A drone's satellite receiver and compass share one flat puck, 54 mm across, 7 mm thick and 28 g, which must stand level on top of a thin mast. This part joins the two. The mast is an upright aluminium rod of 6 mm diameter, and the part is bonded over its end; the puck's underside is plain and is held by double-sided tape. A sleeve or cable may catch the puck and pull sideways with 20 N. Nothing magnetic may sit near the compass. It stands in rain and spray drift, and 200 are made a year.

Steel is ruled out by the compass, so the seat is 6061 aluminium, turned so that its top comes out square to the socket and the puck sits level.

The socket is 6.1 mm wide and 10 mm deep, which leaves a thin film for the adhesive and a grip longer than the rod's diameter. Round it, a 9 mm stem has a wall of 1.45 mm. The 20 N pull on the puck, at most 23 mm above the stem's foot, bends it by 460 N mm. With a section modulus of 56 mm³ that is about 8 MPa.

From the stem a cone widens to a 26 mm disc. Its face gives the tape about 500 mm², so the same pull shears it by only 0.04 MPa. At the puck's top, 7 mm above the tape, the pull also tips the puck with 140 N mm, which lifts the tape's edge with about 0.09 MPa. Acrylic foam tape bears some 0.5 MPa in a short pull, so it holds. The cone carries the disc's rim without a thin, square-cornered flange.

The part in CadQuery (millimetres):

```python
"""Antenna seat."""

import cadquery as cq

MAST_D = 6
SEAT_D = 26
SEAT_STEM = 9
SEAT_H = 16
SEAT_GRIP = 10

seat = (
    cq.Workplane("XZ")
    .polyline([
        (0, 0),
        (SEAT_STEM / 2, 0),
        (SEAT_STEM / 2, SEAT_H / 2),
        (SEAT_D / 2, SEAT_H - 1.5),
        (SEAT_D / 2, SEAT_H),
        (0, SEAT_H),
    ])
    .close()
    .revolve(360, (0, 0, 0), (0, 1, 0))
    .faces("<Z").workplane(origin=(0, 0, 0))
    .hole(MAST_D + 0.1, SEAT_GRIP)
    .faces("<Z or >Z").edges().chamfer(0.3)
)

result = seat
```
